- Holds a hanging spray lance under a drone's motor, and lets it give way when it strikes crop or ground, then brings it back upright.
- Datum: the mounting face under the motor, z up.
- Mounting: two M3 threads, 14 mm either side of the centre along x and 6.5 mm deep. Each is in a round boss, 6.8 mm across at its end; these two ends are the whole mounting face. Cooling fins end 2 mm above it.
- Lance: stiff plastic tube, 15 mm outside with a 1.5 mm wall. Its top is at z = −18. Cross holes of 4 mm run through it along y, 8 mm below its top.
- The lance's tip is 213 mm below the face. The lance must neither drop out nor turn, as its spray fan has a set direction.
- Motor vibration, sun, spray mist, 0 to 50 °C.
- 12,000 a year.

Giving way and springing back in one piece means a rubber stalk. Silicone stays supple across the temperature range, and the stalk is pressed in a shut mould.

It is 21 mm across at the top and 38 long. The lower 20 mm grip the lance in a bore of 14.6 mm, 0.4 mm under its size. Friction alone could let it turn, so two pips, 0.7 mm high, catch in its cross holes. Above a 3 mm web the stalk is hollow, with an 11 mm bore, so it bends there and not at the lance.

The flange is 4.5 mm thick. Screws straight on rubber would work loose, so its 5 mm holes take steel spacers 4 mm long: the screws tighten on these through steel washers, 7 mm across and 0.5 mm thick, and the rubber is squeezed by just 0.5 mm. The washers must not be left out: a 5.5 mm screw head overlaps the rubber by only 0.25 mm, and the flange would pull off over it. The washers overlap it by 1 mm, and their hold in a hard blow is to be tested. As the flange rests on two bosses only, a push along y also rocks it on them, by up to about 10° before its rim meets the fins. Stiffness and return under vibration are to be tested.

The part in CadQuery (millimetres):

```python
"""Nozzle root. A rubber stalk that lets the rod give way when it is struck; it hangs from z = 0, and two pips catch in the rod."""

from math import radians, tan
import cadquery as cq

DRAFT = 1
STRETCH = 0.975
NOZZLE_SCREWS = [(-14, 0), (14, 0)]
ROOT_L, ROOT_D, ROOT_FLANGE, ROOT_SOCKET = 38, 21, 4.5, 20
ROOT_SPACER_D = 5
PIP_D = 4
PIP_H = 0.9
PIP_DOWN = 8
ROD_D = 15
Y = cq.Vector(0, 1, 0)
Z = cq.Vector(0, 0, 1)


def slope(angle):
    return tan(radians(angle))


def boss(at, way, d, length, taper):
    """A round boss from a point along a direction, narrowing by the taper."""
    return cq.Solid.makeCone(d / 2, d / 2 - length * slope(taper), length, cq.Vector(at), way)


root = (
    cq.Workplane("XY")
    .slot2D(2 * NOZZLE_SCREWS[1][0] + 11, 11)
    .extrude(-ROOT_FLANGE)
    .union(cq.Workplane("XY").circle(ROOT_D / 2 + 1).extrude(-ROOT_FLANGE))
    .union(boss((0, 0, 0), -Z, ROOT_D, ROOT_L, DRAFT))
    .cut(cq.Workplane("XY", origin=(0, 0, -ROOT_L)).circle(ROD_D * STRETCH / 2).extrude(ROOT_SOCKET))
    .cut(boss((0, 0, 0), -Z, 11, ROOT_L - ROOT_SOCKET - 3, DRAFT))
    .cut(cq.Workplane("XY").pushPoints(NOZZLE_SCREWS).circle(ROOT_SPACER_D / 2).extrude(-ROOT_FLANGE))
)
for way in (Y, -Y):
    root = root.union(boss(way * (ROD_D / 2) + Z * (ROOT_SOCKET - ROOT_L - PIP_DOWN), -way, PIP_D, PIP_H, 20))

result = root
```
